- Closes the battery opening under a serving robot and carries the pack, so that both come down together.
- Datum: middle of the opening, on the underside of the chassis plate, 30 mm above the floor.
- Opening: 222 x 98 mm, crossed by a slot of 268 x 42. M5 threads in the plate at (±70, ±60).
- Pack: 3.8 kg, its underside level with the datum. Lugs 5.5 mm thick with 4.5 mm holes at (±118, ±11), for M4 x 10 screws from above.
- Caster wheels sweep circles of 63 mm radius about (±172, ±120).
- The robot sinks 2.5 mm under load and crosses 10 mm sills. Keep within 12 mm below the datum, screw heads included.
- Wet mopping. 3,000 a year.

A flat plate is enough: 278 x 136 mm, laser-cut from S235, tapped and powder-coated. It laps the slot by 5 mm at each end and the opening by 19 at each side, where its four screws go.

The threads set the thickness. An M4 x 10 screw through a 5.5 mm lug has 4.5 mm left. At 4.76 mm the plate takes all of it, more than one diameter, and nothing sticks out below. Weight hardly matters to it: a jolt of five times gravity, 93 N on each end's lug, 48 mm beyond the door screws, makes about 9 MPa.

Corners are rounded to 12 mm. That keeps them 66 mm from the caster axes; square ones would come to 62, inside the wheels' sweep. With M5 button heads the lowest point is 7.5 mm under the chassis, which leaves 20 above the floor when loaded.

The model, in CadQuery:

```python
"""Battery door."""

import cadquery as cq

SIDES = (-1, 1)  # right, left
CLEAR = {3: 3.4, 4: 4.5, 5: 5.5, 6: 6.6, 8: 9}
BATTERY_LUG_X = 118
BATTERY_POINTS = [(a * BATTERY_LUG_X, s * 11) for a in SIDES for s in SIDES]
DOOR = (278, 136, 4.76)
DOOR_SCREWS = [(a * 70, s * 60) for a in SIDES for s in SIDES]

result = (
    cq.Workplane("XY")
    .box(*DOOR, centered=(True, True, False))
    .translate((0, 0, -DOOR[2]))
    .edges("|Z")
    .fillet(12)
    .faces(">Z")
    .workplane(origin=(0, 0, 0))
    .pushPoints(DOOR_SCREWS)
    .hole(CLEAR[5])
    .faces(">Z")
    .workplane(origin=(0, 0, 0))
    .pushPoints(BATTERY_POINTS)
    .hole(4)
)
```
